At the head of a trailer jack, each upper arm must swing freely on a bolt that is nevertheless done up tight. This part makes that possible.

- The bolt is 3/8 in (9.525 mm), tightened to 20 N m.
- The arm is a channel 58 mm wide with 2.5 mm walls and 13 mm pivot holes.
- A 2.5 mm washer with a 13 mm bore sits on each side of the arm.
- A bracket closes each end and is clamped by the bolt.
- Side play should stay near 0.3 mm a side, because teeth on the arms must stay in line.
- The arm presses with 14.2 kN, shared by its two walls.
- Outdoor use with road salt, and 200,000 pieces a year.

The bolt must clamp something other than the arm, so a tube takes the clamp and the arm turns on it. Its length follows from the stack: 58 + 2 x (2.5 + 0.3) = 63.6 mm.

Half-inch tube with a 1.4 mm wall fits both neighbours, with a 9.9 mm bore over the bolt and 12.7 mm in the arm's 13 mm holes. The clamp is about 10.5 kN, which over 50 mm² is 210 MPa. Each arm wall adds 7.1 kN about 4 mm from the bracket. If the sleeve took that bending alone, it would add some 226 MPa. Together that is too much for soft tube, so it is C45, sawn, hardened and tempered to HRC 34, then tumbled to take off the burrs and zinc coated.

CAD program (FreeCAD, mm):

```python
"""Top sleeve."""

import FreeCAD as App
import Part
from FreeCAD import Vector

UPPER_W = 58
MESH_PLAY = 0.3  # a side at the pivots, which keeps the teeth in line
SLEEVE_D, SLEEVE_WALL = 12.7, 1.4  # 1/2 in tube, clamped by the bolt; the arm turns on it
WASHER = (13, 24, 2.5)  # bore, outside, thickness
TOP_SLEEVE_L = UPPER_W + 2 * (WASHER[2] + MESH_PLAY)
bore = SLEEVE_D - 2 * SLEEVE_WALL
outside = SLEEVE_D
length = TOP_SLEEVE_L

result = Part.makeCylinder(outside / 2, length).cut(Part.makeCylinder(bore / 2, length))
Part.show(result)
```
